The fuel tank of a small drone breathes through a pipe under its belly, and this part joins that pipe to the tank's hose just inside the skin. Taking the skin's outer face as zero, the skin is 1.3 mm thick, the upright pipe is 4 mm outside and ends at 5 mm, the hose of 3 mm bore and 5 mm outside arrives level from the front with its axis at 7 mm, and the tank's case lies above at 12 mm. It must hold the pipe in place against the slipstream and stay tight to petrol vapour at 25 mbar; the yearly need is 24.

Only 10.7 mm of height is available between the skin and the case for a right-angle turn, so the passage has to be short. I print it in PA12 as one block with a nipple, since the crossing bores and the nipple then come in one step.

The block is 12 × 10 × 9 mm and its top reaches 10.4 mm, which leaves 1.6 mm under the case. Its foot gives about 100 mm² of glue on the skin. A 4.2 mm socket takes the pipe for 3.6 mm, with room for glue round it. Above that a 3 mm riser meets the nipple's 2 mm bore.

The nipple is 4 mm outside, so the 3 mm hose must stretch over it and grips. It stands 10 mm clear of the block. At 25 mbar the push on the hose is about 0.03 N, so a plain nipple without a barb is enough.

The part in build123d (millimetres):

```python
"""Vent elbow."""

from functools import cache
from build123d import *

BOND = 0.1  # bond line
WALL = 1.3
VENT_PIPE = ((0, 0, 5), (0, 0, -21), (42, 0, -21))
ELBOW, ELBOW_Z, ELBOW_NIPPLE_X = (12, 10, 9), 7, 16
WIRE_D = 4
UP = (Align.CENTER, Align.CENTER, Align.MIN)
CUT = Mode.SUBTRACT


def rod(d, start, end):
    """A cylinder from point to point."""
    way = Vector(end) - Vector(start)
    return Solid.make_cylinder(d / 2, way.length, Plane(origin=start, z_dir=way))


@cache
def make_vent_elbow():  # carries the vent pipe and takes its hose
    with BuildPart() as elbow:
        with Locations((0, 0, WALL + BOND)):
            Box(*ELBOW, align=UP)
        fillet(elbow.edges().filter_by(Axis.Z), 2)
        add(rod(WIRE_D, (0, 0, ELBOW_Z), (ELBOW_NIPPLE_X, 0, ELBOW_Z)))
        add(rod(WIRE_D + 2 * BOND, (0, 0, 0), VENT_PIPE[0]), mode=CUT)
        add(rod(3, (0, 0, 0), (0, 0, ELBOW_Z + 1.5)), mode=CUT)
        add(rod(2, (0, 0, ELBOW_Z), (ELBOW_NIPPLE_X, 0, ELBOW_Z)), mode=CUT)
    return elbow.part


result = make_vent_elbow()
```
